- Carries the serial number and calibration data of a measuring wafer on the outside of its storage case.
- Printed field needed: 65 × 45 mm, readable at arm's length.
- Sits on a smooth, clear plastic lid whose flat area is a circle of 48 mm radius. Beyond that the lid curves down.
- Placed by hand: allow 2 mm off centre.
- When cases are stacked, the next one passes 0.6 mm above the flat.
- A coil of glass-braided cable is laid on the lid and taken off at each use, so corners must not catch.
- Indoors, dry, handled with gloves; never goes into the furnace.
- 1,000 a year, each with its own data.

Each label carries its own data, so it should go through an ordinary label printer: self-adhesive paper, cut from the roll on a steel-rule die.

The size is 76 × 51 mm, which leaves 5.5 mm beside the printed field and 3 mm above and below it. The corners are rounded to 4 mm. That keeps the cable from lifting them, and it brings the furthest point to 44.2 mm from the centre. Placed 2 mm off, the label still lies wholly on the 48 mm flat, so no edge has to follow the curve.

At 0.1 mm thick it leaves 0.5 mm under a stacked case.

CAD program (build123d, mm):

```python
"""Label."""

from build123d import *

LABEL_L, LABEL_W, LABEL_T, LABEL_R = 76, 51, 0.1, 4

with BuildPart() as label:
    with BuildSketch():
        RectangleRounded(LABEL_L, LABEL_W, LABEL_R)
    extrude(amount=LABEL_T)

result = label.part
```
